This part covers the screw and washer at each end of a stepper's fixed axle, close to the user's ankles. From the axle's end face outward there is a 32 mm washer, 2 mm thick, and then the knurled head of an M8 socket screw, 13 mm in diameter and 8 mm high, which must stay within reach of its key; just inboard, a 38 mm flange turns with the pedal arm and can slide out as far as the end face. It carries no load beyond knocks and has to stay on by itself, and 200,000 are needed a year.

Of the fixed pieces, only the screw head is long enough to hold on to, so the cap grips that. It is moulded in TPE, with an inner sleeve 0.3 mm a side smaller than the head over a 3 mm length. The knurl bites into it, and no further fastener is needed.

The sleeve's foot rests on the washer. The outer skirt is 38 mm across, level with the turning flange, and its rim stops 0.3 mm outside the axle's end face. The flange can therefore slide out fully and still not rub. Inside, the skirt clears the washer by 0.7 mm.

The sleeve is open right through, so the key reaches the screw with the cap in place. The cap ends 12 mm from the axle's end face, 2 mm beyond the screw head, so the head lies recessed. A large rounding at this outer end keeps it soft to an ankle.

The part in CadQuery (millimetres):

```python
"""Axle cap. Its sleeve grips the knurled head of the ISO 4762 M8 screw."""

import cadquery as cq

HUB_D = 38
RETAINER_T = 2
CAP_H = 12
LAND = 3
SQUEEZE = 0.3


def turned(*profile, blends=()):
    """A profile of (radius, z) revolved about Z; blends are (corner, radius)."""
    section = cq.Sketch().polygon([*profile, profile[0]])
    for corner, radius in blends:
        nearest = cq.selectors.NearestToPointSelector((*profile[corner], 0))
        section = section.reset().vertices(nearest).fillet(radius)
    return cq.Workplane("XZ").placeSketch(section.reset()).revolve(360, (0, 0, 0), (0, 1, 0))


r, head, under = HUB_D / 2, 6.5 - SQUEEZE, CAP_H - 2.5

result = turned(
    (r - 2.3, 0.3),
    (r, 0.3),
    (r - 0.3, CAP_H - 1.5),
    (head + 0.5, CAP_H),
    (head, CAP_H - 2.6),
    (head, CAP_H - 2.6 - LAND),
    (head + 0.4, RETAINER_T),
    (head + 1.8, RETAINER_T),
    (head + 2, under),
    (r - 2.6, under - 1),
    blends=[(2, 5), (9, 2.5)],
)
```
